- Gives a swinging robot arm a firm, repeatable face that presses its home switch and then meets a fixed stop.
- Datum: x along the arm from its pivot, y across it from the centreline, z = 0 at the arm beam's flat underside.
- The beam is aluminium, its side at y = -25. M5 threads, 12 deep, are at (143, -20) and (157, -20).
- A plastic cover surrounds the beam. Its side is at y = -28.5, its lower rim at z = -0.5.
- The stop's face is 24 wide overall, centred at x = 134.5: two lands, each 5 wide, with a 14 gap between them for the switch. It must meet the arm at y = -29.5, before the cover does. The switch button is 2 mm across, centred at z = -3.6.
- The lid below is at z = -14. A second block on it rises to z = -2 and reaches 121 from the pivot; the arm sweeps over it.
- Force on the stop: 76 N, from 10.3 Nm at the pivot.
- Sparks and dust. 1,000 a year.

The moulded cover is the outermost thing on the arm, but its size scatters and it gives under load. A metal piece from the beam has to reach past it.

It is a 40 x 17 x 6 mm block milled from 6061 flat bar and black anodised. The front face stands at y = -29.5, 1 mm ahead of the cover. Where it passes under the rim, the top is cut down by 1 mm, which leaves 0.5 mm of air. The face then spans z = -6 to -1 and holds the whole button. It starts at x = 123, which clears the second block and overlaps 9.5 of the 10 mm that the stop's two lands offer.

The stop acts 15.5 mm to one side of the screws' middle: 76 × 15.5 = 1.2 Nm. Two M5 screws, 14 mm apart, take that with 84 N each, and the push itself with 38 N each. Their heads are countersunk, so nothing hangs below the 6 mm thickness and 8 mm remain above the lid.

The model, in CadQuery:

```python
"""Striker. From the beam's underside. It reaches out under the cover's rim, so that the shoulder's home switch and stop meet metal"""

import cadquery as cq

COVER_Z = 302.5
COVER_W = 57
BEAM_Z = 303
BEAM_W = 50
STRIKER_Y = COVER_W / 2 + 1
STRIKER_ENDS, STRIKER_W, STRIKER_T, STRIKER_SCREWS = (123, 163), 17, 6, [(143, -20), (157, -20)]
CLEAR = {2: 2.4, 3: 3.4, 4: 4.5, 5: 5.5, 6: 6.6, 8: 9}

(near, far), face, back, step = STRIKER_ENDS, -STRIKER_Y, STRIKER_W - STRIKER_Y, COVER_Z - BEAM_Z - 0.5
section = [(face, -STRIKER_T), (back, -STRIKER_T), (back, 0), (-BEAM_W / 2, 0), (-BEAM_W / 2, step), (face, step)]

result = (
    cq.Workplane("YZ")
    .workplane(offset=near)
    .polyline(section)
    .close()
    .extrude(far - near)
    # the underside's y axis points along -y
    .faces("<Z")
    .workplane(origin=(0, 0, 0))
    .pushPoints([(x, -y) for x, y in STRIKER_SCREWS])
    .cskHole(CLEAR[5], 11.2, 90)
)
```
